A small hopping toy frog stands on two fixed front legs. Design that leg. Positions are x toward the tail and z up from the floor.

- One piece must serve left and right; 200,000 a year.
- The toe meets the floor at about x = -17.
- The body has an upright channel, open below, from x = -5.25 to 1.45, closed at z = 19.25 and about 2.55 deep. A strap crosses its open side from z = 15.3 to 17.9.
- Above the strap a slot continues to z = 22.6, from x = -5.25 to -2.8. It has a notch reaching forward to x = -5.9, with a ledge at z = 20.25.
- A child pushes the leg in from below, without tools, and it stays in.
- It takes 10 N outward at the toe.
- It matches a clear green body and survives a fall from a table.

To serve both sides, the leg is a flat blade, the same on either side of its middle plane. It is injection moulded in clear green polycarbonate, which is tough enough for a fall and can flex as a snap.

The blade is 2.5 mm thick, to slide in the 2.55 channel. Its tab is 6.6 wide and ends at z = 19.2, just under the channel's top. A prong 1.4 wide runs on to z = 22.3, and its barb stands 0.6 forward to rest on the ledge. Going in, the barb bends back 0.55 over a length of 6.7, a strain of 1.5 x 1.4 x 0.55/6.7² = 2.6 %, acceptable for one assembly. The 1 mm slot behind it leaves room for that.

The slot leaves 4.2 mm of tab at the strap. There, 10 N at 13.9 mm gives 139/4.4 = 32 MPa in bending. The toe's forward reach adds twist, so the load needs a test. The blade's edges are rounded 0.5 for fingers.

CAD program (OpenSCAD, mm):

```openscad
// Front leg. One piece for both sides, drawn in the side plane.

$fn = 96;

FORELEG = [[-5.2, 12.9], [-18.1, 2.8], [-18.4, 1.4], [-17.2, -0.05], [-12.1, 0.6], [2.8, 9.1], [1.4, 11.1]];  // from the shoulder round the toe
FORELEG_T = 2.5;
FORELEG_CORNER_R = 0.7;
BLADE_EDGE_R = 0.5;
TAB_FRONT = FORELEG[0][0];
TAB_REAR = FORELEG[6][0];
TAB_TOP = 19.2;
TAB_PLAY = 0.05;
PRONG_W = 1.4;
PRONG_GAP = 1;
PRONG_ROOT = 13.6;
PRONG_TOP = 22.3;
BARB = 0.6;
BARB_Z = 20.3;
BARB_LAND = 0.3;

ARC_STEPS = 10;  // facets in each rounded corner and edge
GRID = 1e6;      // outline points per mm

slot = TAB_FRONT + PRONG_W + PRONG_GAP / 2;
blade = concat(FORELEG, [[TAB_REAR, TAB_TOP], [TAB_FRONT, TAB_TOP]]);

function unit(v) = v / norm(v);
function left(v) = [-v[1], v[0]];
function snap(p) = [for (c = p) round(c * GRID) / GRID];

// Arc at corner b of a counterclockwise outline, moved inwards by inset
function corner(a, b, c, r, inset) =
    let (
        u = unit(b - a),
        v = unit(c - b),
        turn = atan2(cross(u, v), u * v),
        side = sign(turn),  // 1 at an outer corner, -1 at an inner one
        centre = b + side * r * (left(u) + left(v)) / (1 + u * v),
        heading = atan2(u[1], u[0])
    )
    [for (k = [0 : ARC_STEPS])
        let (h = heading + turn * k / ARC_STEPS)
        snap(centre + (inset - side * r) * [-sin(h), cos(h)])];

function outline(pts, r, inset) =
    let (n = len(pts))
    [for (i = [0 : n - 1])
        each corner(pts[(i + n - 1) % n], pts[i], pts[(i + 1) % n], r, inset)];

// Solid through a stack of counterclockwise outlines, outlines[j] at height heights[j]
module skin(outlines, heights) {
    n = len(outlines[0]);
    m = len(outlines);

    polyhedron(
        points = [for (j = [0 : m - 1])
            for (p = outlines[j]) [p[0], p[1], heights[j]]],
        faces = concat(
            [[for (i = [0 : n - 1]) i]],
            [[for (i = [0 : n - 1]) m * n - 1 - i]],
            [for (j = [0 : m - 2]) for (i = [0 : n - 1])
                let (next = (i + 1) % n)
                each [
                    [j * n + i, (j + 1) * n + i, (j + 1) * n + next],
                    [j * n + i, (j + 1) * n + next, j * n + next]
                ]]
        ),
        convexity = 6
    );
}

// Plate with rounded corners and rounded edges on both faces
module rounded_plate(pts, t, corner_r, edge_r) {
    flat = t / 2 - edge_r;
    lower = [for (k = [0 : ARC_STEPS]) -90 + 90 * k / ARC_STEPS];
    upper = [for (k = [0 : ARC_STEPS]) 90 * k / ARC_STEPS];

    skin(
        [for (a = concat(lower, upper)) outline(pts, corner_r, edge_r * (1 - cos(a)))],
        concat(
            [for (a = lower) -flat + edge_r * sin(a)],
            [for (a = upper) flat + edge_r * sin(a)]
        )
    );
}

// the prong; its barb leads in at 24 degrees
module prong() {
    profile = [
        [slot, PRONG_ROOT],
        [slot, PRONG_TOP],
        [TAB_FRONT + TAB_PLAY * 3, PRONG_TOP],
        [TAB_FRONT - BARB, BARB_Z + BARB_LAND],
        [TAB_FRONT - BARB, BARB_Z],
        [TAB_FRONT, BARB_Z],
        [TAB_FRONT, PRONG_ROOT]
    ];
    skin([profile, profile], [-FORELEG_T / 2, FORELEG_T / 2]);
}

module prong_slot() {
    linear_extrude(height = 2 * FORELEG_T, center = true)
        hull()
            for (y = [PRONG_ROOT + PRONG_GAP / 2, PRONG_TOP])
                translate([slot, y])
                    circle(d = PRONG_GAP);
}

difference() {
    union() {
        rounded_plate(blade, FORELEG_T, FORELEG_CORNER_R, BLADE_EDGE_R);
        prong();
    }
    prong_slot();
}
```
